A hinged door on a painted steel wall box needs something to shut against on its lock side, and the lock needs something to catch. Datum: front face of the box; x from its centre, y back, z from mid-height.

- The part is fixed to a steel reveal at x = -135.5, which runs from z = -178 to 178 and is flat back to y = 33, where a bend begins.
- The door's folded edge, at x = -133.4 to -132.6, must come to rest at y = 15 over its length of 348.
- At mid-height a lock cam turns in behind. Its front face is at y = 16.4 and its tip reaches x = -132.8; it needs at least 5 of overlap.
- An inner cover with its edge at x = -122 is drawn straight out past the part.
- Closed by hand, indoors. Yearly need: 30,000.

A plain angle does both jobs: one leg is welded to the reveal, and the other faces the door. It is blanked from 0.8 mm steel DC01 and folded once.

The facing leg is 12 wide and ends at x = -123.5. That gives the cam 9.3 of overlap and still leaves 1.5 for the cover to pass. Its back face is at y = 15.8, so the cam has 0.6 free for paint and bend scatter.

The welded leg runs back 18, from y = 15 to the end of the flat at 33, which gives room for spot welds. The length of 350 supports the whole folded edge and backs the gap beside it, with 3 free at each end. The thin facing leg is the first thing to bend if someone pulls hard on the locked door.

CAD program (OpenSCAD, mm):

```openscad
// Door stop. The origin is the angle's outer corner at mid-height: x = -135.5, y = 15, z = 0 on the box.

$fn = 96;

T = 0.8;  // sheet and inside bend radius
DOOR_D = 15;
STOP_W = 12;  // the door shuts on this strip, and the cam turns behind it
STOP_L = 350;
COVER_Y = 33;

// Rectangle from the origin, with its corner there rounded.
module rounded_corner(size, r) {
    hull() {
        translate([r, r]) circle(r);
        translate([r, 0]) square([size.x - r, size.y]);
        translate([0, r]) square([size.x, size.y - r]);
    }
}

// Section of a sheet folded into an L, by its outside size.
module folded(size, thickness = T, radius = T) {
    difference() {
        rounded_corner(size, radius + thickness);
        translate([thickness, thickness]) rounded_corner(size, radius);
    }
}

linear_extrude(STOP_L, center = true)
    folded([STOP_W, COVER_Y - DOOR_D]);
```
